- A fixed axle on which two gears of a servo turn at different speeds. Datum: its lower end, z up; mm.
- Lower support: bronze bush, bore 2.39, z 0 to 2.1, with a 0.15 chamfer at its upper mouth. The pin must stay fast in it.
- Upper support: a like bore of 2.39, z 12.65 to 14.75, in a cover that lifts off by hand.
- Lower gear: bore 2.41, z 2.1 to 5.5, up to 5,330 rpm.
- Upper gear: bore 2.39, z 5.5 to 12.4, up to 295 rpm. It needs 0.02 of play.
- At stall, for seconds: 550 N sideways at z 7.6 and 196 N at z 11.2, the same way.
- Greased, sealed from dirt.
- 5,000 pieces a year.

The upper gear's bore and play fix the diameter at 2.37, so strength has to come from the steel. The main load near mid-span gives 550 × 10.55 / 4 = 1,450 N·mm. Over a section of 1.31 mm³ that is 1,110 MPa, with the second force still to add and the spread of the load to take off. Hardened 100Cr6 bears this, and its ground surface suits the gears that run on it.

The pin is turned, hardened and ground, 14.75 long, and reaches through both bushes. Its lowest 1.95 is ground to 2.41, which is 0.02 tight in the bush. This foot ends within the chamfer at the bush's mouth, so it never reaches the gear above. The top keeps the 2.37 diameter and slips in its bush, so the cover comes off freely. Both ends have 0.15 chamfers.

The model, in build123d:

```python
"""Centre pin."""

from collections import namedtuple
from build123d import *

EDGE = 0.15
Gear = namedtuple("Gear", "module teeth shift face cut", defaults=[0])  # cut: pointed tips are turned back by so much of a module
FIRST_WHEEL = Gear(0.3, 48, -0.55, 1.2)
FIRST_PINION, SECOND_WHEEL = Gear(0.3, 12, 0.55, 2.2, 0.1), Gear(0.3, 51, -0.55, 1.4)
THIRD_WHEEL = SECOND_WHEEL._replace(face=2.4)
THIRD_PINION = Gear(0.4, 13, 0.35, 4.5)
Stub = namedtuple("Stub", "d bore length")  # a pinion's teeth, turned down to d, key it in its wheel's broached bore
FIRST_STUB = Stub(3.9, 3.4, FIRST_WHEEL.face)
PRESS = 0.02
CLOSE_PLAY = 0.02
CENTRE_BORE = 2.39
CENTRE_PIN_D = CENTRE_BORE - CLOSE_PLAY
BUSH_L = 2.1
BUSH_FLANGE_T = 0.3
END_PLAY = 0.25
WELL_DEPTH = 1.6
FIRST_Z = BUSH_FLANGE_T - WELL_DEPTH
THIRD_Z = OUTPUT_Z = FIRST_Z + FIRST_STUB.length + FIRST_PINION.face
THIRD_WHEEL_Z = THIRD_Z + THIRD_PINION.face
STACK_TOP = THIRD_WHEEL_Z + THIRD_WHEEL.face
CEILING = STACK_TOP + END_PLAY + BUSH_FLANGE_T
PIN_TOP = CEILING - BUSH_FLANGE_T + BUSH_L
CENTRE_PIN_L = PIN_TOP - FIRST_Z + BUSH_L
CENTRE_FOOT = BUSH_L - EDGE
UP = (Align.CENTER, Align.CENTER, Align.MIN)


def rim(part, z):
    """The outer edges of the largest face at that height."""
    return part.faces().filter_by(Plane.XY).filter_by_position(Axis.Z, z - 0.01, z + 0.01).sort_by(SortBy.AREA)[-1].outer_wire().edges()


d = CENTRE_PIN_D
length = CENTRE_PIN_L
seat = CENTRE_BORE
foot = CENTRE_FOOT

with BuildPart() as pin:
    Cylinder(d / 2, length, align=UP)
    Cylinder((seat + PRESS) / 2, foot, align=UP)
    chamfer(rim(pin, 0) + rim(pin, length), EDGE)

result = pin.part
```
